This shell forms the shoulders of a toy puppy and carries its neck. We need 100,000 a year, glossy and for indoor use. Datum: the floor point below the upright axis about which the rear body swings; x forward, y left, z up, in mm.

- Neck collar: foot 31 across, centred at (25, 0, 73.7), leaning 12° forward. It has a 13.6 spigot, 2 deep, and four 2 x 6 screws from inside on a 10 radius: one in front, one behind, and one at each side, turned 10° toward the rear.
- Neck load: 70 N sideways, 76 above that foot.
- Lower shell: joins at z 52.5. On each side a lip, 1 high, stands up 1.05 inside the outline from x 5.1 to 19.7. Screw tubes end at z 50, at (16.8, ±17.4) and (7.5, ±17.2); 2 mm screws stand 6.4 out of them.
- Foreleg stubs: at x 25.7, 9 wide, up to z 56.9, between flange and shoulder at y 17.45 and 22.3.
- Motor below: reaches z 68.9 at x 29.5.
- Rear body: a ball of about 19 radius, centred at z 52.5, turns inside the rear edge.
- A breast panel reaches up past the joint.

The neck decides this part. A push of 70 N x 76 mm is 5.3 N m, which tips the collar about the edge of its foot and pulls the furthest screw with about 117 N. Under a 3.8 mm head round a 2.6 mm hole that is 19 MPa, which ABS bears.

The collar therefore gets a flat seat, 2 mm thick, on a mound that runs into the back with a 3 mm fillet. The mould opens straight up, 12° off the neck's axis. So the spigot's hole tapers, and the screw holes are 2.6 mm wide to let the leaning screws through.

Four 4.1 mm bosses reach down past the joint to the lower tubes, each tied to the wall by a rib. The wall thins from 2 to 1.1 mm at the rear edge, over the ball. The leg openings are open below and close on the stubs. A yoke, 0.7 mm proud, runs round the collar and ends on the breast in a 0.2 mm step.

The part in build123d (millimetres):

```python
"""Upper chest shell. Its origin is the brief's datum, but its x points backward and its y to the right."""

import math
from functools import cache
from typing import Callable, NamedTuple
from build123d import *

class Bead(NamedTuple):
    """An egg-like body. Called with a point (along, across, deep), it tells about how far outside that lies."""
    length: tuple  # from its widest place to each end
    width: float  # half the width
    depth: tuple  # to each side of its parting
    full: tuple = (2, 2, 2, 2, 2)  # toward each of those five: 2 is an ellipse, 3 is nearly square
    taper: tuple = (0, 0, 0)  # how the width and the two depths grow along it

    def __call__(self, along, across, deep):
        run = min(max(2 * along / sum(self.length), -1.5), 1.5)
        u = abs(along / self.length[along > 0]) ** self.full[along > 0]
        v = abs(across / self.width / math.exp(self.taper[0] * run)) ** self.full[2]
        w = abs(deep / self.depth[deep > 0] / math.exp(self.taper[1 + (deep > 0)] * run)) ** self.full[3 + (deep > 0)]
        return ((u + v + w) ** 0.4 - 1) * (sum(self.length) + 2 * self.width + sum(self.depth)) / 6


class Leg(NamedTuple):
    """Three beads, each with its centre (x, height) and its lean; the x of its stub; the y of its seat and of its flange."""
    thigh: tuple
    shank: tuple
    paw: tuple
    stub: float
    seat: float
    flange: float


WALL = 2
RIB = 1.2
DRAFT, SHUT_OFF = 0.6, 3  # the second where the halves of a mould shut on each other
FAR = 150  # beyond every piece
LIP, LIP_HIGH, LIP_PLAY = 1, 1, 0.1  # stepped joint of two shells
PLAY = 0.1  # a side, where one moulding is located in another
PILOT, SCREW_HOLE, BOSS = 1.7, 2.3, 4.1  # for 2 mm tapping screws; the pilot hole at its mouth
NECK_FOOT, NECK_LEAN = (-25, 0, 73.7), 12
COLLAR_SCREW, COLLAR_SCREW_TURNS, SPIGOT = 10, (10, 90, 170, 270), 13.6
PARTING = 52.5
CHEST_X, CHEST = -17.5, Bead((25.8, 42), 22, (19.8, 21.2), (2.85, 2.6, 2.7, 2.4, 2.6), (0, 0.15, -0.13))
MOUND_DROP, MOUND = 5, Bead((14, 9.5), 18, (17.3, 18))  # it carries the collar
BIB_PROUD = 0.7  # raised yoke round the collar, which reaches down the breast
BIB_OUTLINE = ((-42.8, 0), (-42.6, 4.2), (-41.9, 8.1), (-40.8, 10.6), (-38.8, 12.3), (-36.9, 13.8), (-31.7, 16.9), (-25.3, 17.8), (-19.9, 16.6), (-15.6, 13.5),
               (-12.8, 8), (-11.5, 0))  # seen from above; its edge has the shell's draft
BIB_FRONT, BIB_STEP = ((12.2, 66), (11.7, 64.3), (10.7, 62.5), (8.1, 61.2), (4.2, 60.8), (0, 60.8)), 0.2  # y, z of that edge on the steep breast, and its step there
CHEST_EDGE_X, CHEST_EDGE_BOW = 5, (0.0145, 0.021)  # its rear edge at the parting, and how it bows forward below and above
CHEST_EDGE_WALL = 1.1
PANEL_X = -45
PANEL_OUTLINE = ((13, 58.4), (20, 56.4), (22.8, 52), (22.5, 45), (21, 36.5), (16, 33), (8, 32.8), (0, 33))  # y, z of its edge, carried out from the waist to PANEL_X
CHEST_SCREWS = ((-16.8, 17.4, 61.5), (-7.5, 17.2, 60.5))
TOWER_TOP = 50
PAW = Bead((8.5, 12.2), 14, (12, 12), (2.45, 2.1, 2.1, 2.1, 2.1))
FORE = Leg((Bead((16, 15), 10.4, (4, 9.5), (2.15, 2.1, 2.1, 3, 2.1), (-0.06, 0, -0.06)), -26.8, 45.3, 14.5),
           (Bead((12, 12.7), 8.5, (8.5, 8.5), (2.1, 2.5, 2.1, 2.1, 2.1)), -32.9, 22.5, 16), (PAW, -35.8, 11.2, 0), -25.7, 22.25, 17.6)
STUB_W, STUB_UP, STUB_DOWN, STUB_CORNER, STUB_FLARE = 9, 4.4, 7.2, 2.2, 0.4  # of a foreleg's stub, measured from the parting
STUB_PAD = (1.2, 1.7)
STUB_PLAY = 0.05
STUB_CHEEKS = (2, 1.1)  # of its seat in the lower shells, where they join the towers, and in the upper ones


def sin(degrees):
    return math.sin(math.radians(degrees))


def cos(degrees):
    return math.cos(math.radians(degrees))


def tan(degrees):
    return math.tan(math.radians(degrees))


def flanks(x, y):
    return [(x, y), (x, -y)]


def ease(t):
    t = min(max(t, 0), 1)
    return t * t * (3 - 2 * t)


def blend(a, b, radius):
    """Two bodies as one, with a fillet between them."""
    return min(a, b) - max(radius - abs(a - b), 0) ** 2 / (4 * radius)


class Form(NamedTuple):
    """A sculpted body: how far outside it a point lies, its centre and rough size, where its seam is, and how closely its skin follows it."""
    reach: Callable
    centre: tuple
    size: tuple
    seam: float = -90
    around: int = 40
    within: float = 0.03


@cache
def spot(form, way):
    """Where a ray from the centre leaves the body, and the normal there."""
    def on_ray(t):
        return [c + t * v for c, v in zip(form.centre, way)]
    near, far = 0.2, 1.8
    for _ in range(6):
        middle = (near + far) / 2
        near, far = (middle, far) if form.reach(*on_ray(middle)) < 0 else (near, middle)
    inner, outer = form.reach(*on_ray(near)), form.reach(*on_ray(far))
    x, y, z = on_ray(near + (far - near) * inner / (inner - outer))
    steps = ((0.3, 0, 0), (0, 0.3, 0), (0, 0, 0.3))
    return (x, y, z), [form.reach(x + i, y + j, z + k) - form.reach(x - i, y - j, z - k) for i, j, k in steps]


def under(form, way, inset):
    """That place, moved in by a wall: a size, or a function of the place."""
    place, normal = spot(form, way)
    depth = (inset(*place) if callable(inset) else inset) / math.hypot(*normal)
    return tuple(p - n * depth for p, n in zip(place, normal))


def ring(form, rise, inset):
    a, b, c = form.size
    turns = [form.seam + 360 * k / form.around for k in range(form.around)]
    return [under(form, (a * cos(rise) * cos(turn), b * cos(rise) * sin(turn), c * sin(rise)), inset) for turn in turns]


def loop(points):
    return Wire([Edge.make_spline(points, periodic=True, parameters=list(range(len(points) + 1)))])


def faired(rings, within):
    """One smooth skin over rings of points; the first and the last ring are its poles."""
    rings = [rings[0][:1] * len(rings[0]), *rings[1:-1], rings[-1][:1] * len(rings[0])]
    return Solid(Shell([Face.make_surface_from_array_of_points([points + points[:1] for points in rings], within, min_deg=3, max_deg=3)]))


@cache
def skin(form, inset=0):
    count = 3 * form.around // 4
    return faired([ring(form, -90 + 180 * k / count, inset) for k in range(count + 1)], form.within * (2 if inset else 1))


def rim(form, inset, start, end):
    """The body's outline at its parting, moved in and drawn up from one height to another."""
    return Solid.extrude(Face(loop([(x, y, start) for x, y, _ in ring(form, 0, inset)[::2]])), (0, 0, end - start))


def beyond(plane):
    """All that lies on the plane's +z side."""
    return Solid.make_box(2 * FAR, 2 * FAR, FAR, Plane(plane.from_local_coords((-FAR, -FAR, 0)), plane.x_dir, plane.z_dir))


def above(z):
    return beyond(Plane((0, 0, z)))


def below(z):
    return beyond(Plane((0, 0, z), x_dir=(1, 0, 0), z_dir=(0, 0, -1)))


class Peg(BasePartObject):
    """A boss, pin or hole along z: d across at its tip, and wider by its draft toward its root."""

    def __init__(self, d, tip, root, draft=DRAFT, mode=Mode.ADD):
        high, plane = abs(root - tip), Plane((0, 0, tip), x_dir=(1, 0, 0), z_dir=(0, 0, root - tip))
        super().__init__(Solid.make_cone(d / 2, d / 2 + high * tan(draft), high, plane) if draft else Solid.make_cylinder(d / 2, high, plane), mode=mode)


class Rib(BasePartObject):
    """A rib or pocket along z: of this size at its tip, and wider by its draft toward its root."""

    def __init__(self, long, wide, tip, root, draft=DRAFT, mode=Mode.ADD):
        grow = 2 * abs(root - tip) * tan(draft)
        ends = [Wire.make_rect(long + more, wide + more, Plane((0, 0, z))) for more, z in ((0, tip), (grow, root))]
        super().__init__(Solid.make_loft(ends, ruled=True), mode=mode)


def pilot(mouth, end, mode=Mode.ADD):
    """The hole for a tapping screw; it narrows by its draft."""
    return Peg(PILOT - 2 * abs(end - mouth) * tan(DRAFT), end, mouth, mode=mode)


COLLAR_BOSSES = [Rot(0, 0, turn) * Pos(COLLAR_SCREW, 0) for turn in COLLAR_SCREW_TURNS]
SIDE = Plane((0, 0, 0), x_dir=(1, 0, 0), z_dir=(0, -1, 0))  # seen from the left
NECK_SEAT = Plane(NECK_FOOT, x_dir=(0, -1, 0), z_dir=(-sin(NECK_LEAN), 0, cos(NECK_LEAN)))
COLLAR_SCREWS = [NECK_SEAT.from_local_coords(boss.position - (0, 0, WALL)) for boss in COLLAR_BOSSES]


def chest_edge(z):
    """The x of the chest's rear edge at this height."""
    return CHEST_EDGE_X - CHEST_EDGE_BOW[z > PARTING] * (z - PARTING) ** 2


def round_neck(x, z):
    """How far behind the neck's axis, and how far up it."""
    x, z = x - NECK_FOOT[0], z - NECK_FOOT[2]
    return x * cos(NECK_LEAN) + z * sin(NECK_LEAN), z * cos(NECK_LEAN) - x * sin(NECK_LEAN)


def chest_reach(x, y, z):
    back, up = round_neck(x, z)
    return blend(CHEST(x - CHEST_X, y, z - PARTING), MOUND(up + MOUND_DROP, y, back), 3)


def chest_wall(x, y, z):
    """It thins toward the edge that laps over the waist."""
    return WALL - (WALL - CHEST_EDGE_WALL) * ease((x - chest_edge(z)) / 6 + 1.6)


CHEST_FORM = Form(chest_reach, (CHEST_X, 0, PARTING), (30, 22, 22), 0, 72, 0.08)


def across(edge, *corners, smooth=False):
    """An outline (x, z) drawn right across the torso: an edge, closed by straight lines."""
    with BuildPart() as prism:
        with BuildSketch(SIDE):
            with BuildLine():
                Spline(*edge) if smooth else Polyline(*edge)
                Polyline(edge[-1], *corners, edge[0])
            make_face()
        extrude(amount=30, both=True)
    return prism.part


def behind_chest(more=0):
    edge = [(chest_edge(PARTING + up) + more, PARTING + up) for up in range(-24, 25, 6)]
    return across(edge, (40, edge[-1][1]), (40, edge[0][1]), smooth=True)


def panel_window(play=0):
    """A funnel from inside the chest out through the panel's edge. The panel's own has play, most at its top, where it is gated."""
    half = [(PANEL_OUTLINE[0][0], PANEL_OUTLINE[0][1] + 3 * play), *PANEL_OUTLINE[1:]]
    line = [*half, *((-y, z) for y, z in half[-2::-1])]
    ends = []
    for share in (0.62, 1.05):
        points = [(play + PANEL_X * share, y * share, PARTING + (z - PARTING) * share) for y, z in line]
        ends.append(Wire([Edge.make_spline(points), Edge.make_line(points[-1], points[0])]))
    return Solid.make_loft(ends, ruled=True)


def stub_axes(leg):
    """The two places where a pair of legs enters the torso, each with its z pointing outward."""
    return [Plane((leg.stub, 0, PARTING), x_dir=(-side, 0, 0), z_dir=(0, side, 0)) for side in (-1, 1)]


def stub_outline(sides=0, ends=0):
    """The section of a leg's stub, grown at its sides and at its ends; its flanks lean, for the shells' moulds shut off there."""
    w, up, down, corner = STUB_W / 2 + sides, STUB_UP + ends, STUB_DOWN + ends, STUB_CORNER + 0.6 * sides
    half = [(w - corner, -down), (w - (down - corner) * tan(SHUT_OFF), corner - down), (w, 0), (w - (up - corner) * tan(SHUT_OFF), up - corner), (w - corner, up)]
    return Face(Wire.make_polygon([*half, *((-x, y) for x, y in half[::-1])]))


def stub_prism(*sections):
    """A stub or its seat through these sections: how much each is grown, and its z."""
    return Solid.make_loft([Pos(0, 0, z) * stub_outline(more, more).outer_wire() for more, z in sections], ruled=True)


def pad_outline():
    with BuildSketch() as pad:
        add(stub_outline(*STUB_PAD))
        fillet(pad.vertices().filter_by(lambda corner: abs(corner.Y) > 1), 3)
    return pad.face()


def stub_pads(leg, way):
    """The seats of a pair of legs on an upper (1) or a lower (-1) shell; their faces have the draft."""
    reach = 2 * STUB_DOWN
    with BuildPart() as pads:
        with Locations((leg.stub, 0)):
            Rib(2 * STUB_W, 2 * (leg.seat - reach * tan(DRAFT)), PARTING + way * reach, PARTING - way * reach)
        add([axis.offset(leg.flange).location * Solid.extrude(pad_outline(), (0, 0, 10)) for axis in stub_axes(leg)], mode=Mode.INTERSECT)
    return pads.solids()


def stub_holes(leg):
    mouth = STUB_FLARE + 2 * STUB_PLAY
    hole = stub_prism((STUB_PLAY, leg.flange - 1), (STUB_PLAY, leg.seat - STUB_FLARE - STUB_PLAY), (mouth, leg.seat), (mouth, FAR / 3))
    return [axis.location * hole for axis in stub_axes(leg)]


def torso_room(form, wall, leg, upper, gaps=()):
    """The hollow of a torso shell and all beyond its parting, with the lip (below) or its groove (above), and the seats of two legs."""
    play, cheek = (0, STUB_CHEEKS[1]) if upper else (2 * LIP_PLAY, STUB_CHEEKS[0])
    pad = STUB_W / 2 + STUB_PAD[0] + 0.2
    with BuildPart() as parting:
        if upper:
            add([below(PARTING), rim(form, LIP - LIP_PLAY / 2, PARTING, PARTING + LIP_HIGH + 2 * LIP_PLAY)])
        else:
            add(rim(form, LIP + LIP_PLAY / 2, PARTING, PARTING + LIP_HIGH))
        for start, end in ((leg.stub - pad, leg.stub + pad), *gaps):
            with Locations(((start + end) / 2, 0, PARTING + LIP_HIGH)):
                Box(end - start + play, 60, 2 * LIP_HIGH, mode=Mode.SUBTRACT)
    with BuildPart() as room:
        add(skin(form, wall))
        with Locations(*flanks(leg.stub, leg.flange + 4)):  # the flange of a leg bears on this
            Rib(STUB_W + 2 * cheek, 8, PARTING, PARTING + (20 if upper else -20), mode=Mode.SUBTRACT)
        add([parting.part if upper else above(PARTING) - parting.part, *stub_holes(leg)])
    return room.part


def bosses(screws, tip, tie=RIB):
    """Bosses of an upper shell, each tied to the wall: x, y, end of the pilot hole, and the way to the wall."""
    with BuildPart() as pillars:
        for x, y, end, turn in screws:
            with Locations(Location((x, y), turn), Location((x, -y), -turn)):
                Peg(BOSS, tip, end + 8, 0.8)
                with Locations((3, 0)):
                    Rib(6, tie, PARTING + LIP_HIGH + 3 * LIP_PLAY, end + 8)
                pilot(tip, end, Mode.SUBTRACT)
    return pillars.solids()


CHEST_FIXINGS = [(*screw, 90) for screw in CHEST_SCREWS]
CHEST_GAPS = ((-50, FORE.stub), (-5, 30))  # no lip at the panel and along the thin edge


def bib():
    line = [*BIB_OUTLINE, *((x, -y) for x, y in BIB_OUTLINE[-2:0:-1])]
    x0, foot, high = NECK_FOOT[0], PARTING + 2.5, 25
    narrower = 1 - high * tan(DRAFT + 0.2) / max(y for _, y in line)
    ends = [Wire([Edge.make_spline([(x0 + (x - x0) * share, y * share, z) for x, y in line], periodic=True)]) for share, z in ((1, foot), (narrower, foot + high))]
    front = [(NECK_FOOT[0], y, z) for y, z in (*BIB_FRONT, *((-y, z) for y, z in BIB_FRONT[-2::-1]))]
    breast = Solid.extrude(Face(Wire([Edge.make_spline(front), Edge.make_line(front[-1], front[0])])), (PANEL_X, 0, 0))
    return [Solid.make_loft(ends, ruled=True) & skin(CHEST_FORM, -BIB_PROUD), breast & Pos(-BIB_STEP, 0) * skin(CHEST_FORM)]


def chest_outside(way):
    with BuildPart() as chest:
        add([skin(CHEST_FORM), *stub_pads(FORE, way)])
        if way > 0:
            add(bib())
        add([behind_chest(), beyond(NECK_SEAT)], mode=Mode.SUBTRACT)
    return chest.part


@cache
def upper_chest_outside():
    with BuildPart() as holes:  # for the collar
        add(Solid.make_cone(SPIGOT / 2 + PLAY - 3 * tan(NECK_LEAN + 1), SPIGOT / 2 + PLAY + tan(NECK_LEAN + 1), 4, NECK_SEAT.offset(-3)))
        with Locations(*[(p.X - tan(NECK_LEAN), p.Y, p.Z) for p in COLLAR_SCREWS]):
            Peg(SCREW_HOLE + 0.3, -1, 4, 0)
    return chest_outside(1).cut(*holes.solids())


@cache
def upper_chest_inside():
    with BuildPart() as room:
        add(torso_room(CHEST_FORM, chest_wall, FORE, True, CHEST_GAPS))
        add([beyond(NECK_SEAT.offset(-WALL)), behind_chest(1) & above(PARTING), *bosses(CHEST_FIXINGS, TOWER_TOP)], mode=Mode.SUBTRACT)
        add(panel_window())
    return room.part


outside = upper_chest_outside()
inside = upper_chest_inside()

with BuildPart() as moulding:
    add(outside)
    add(inside, mode=Mode.SUBTRACT)

result = moulding.part
```
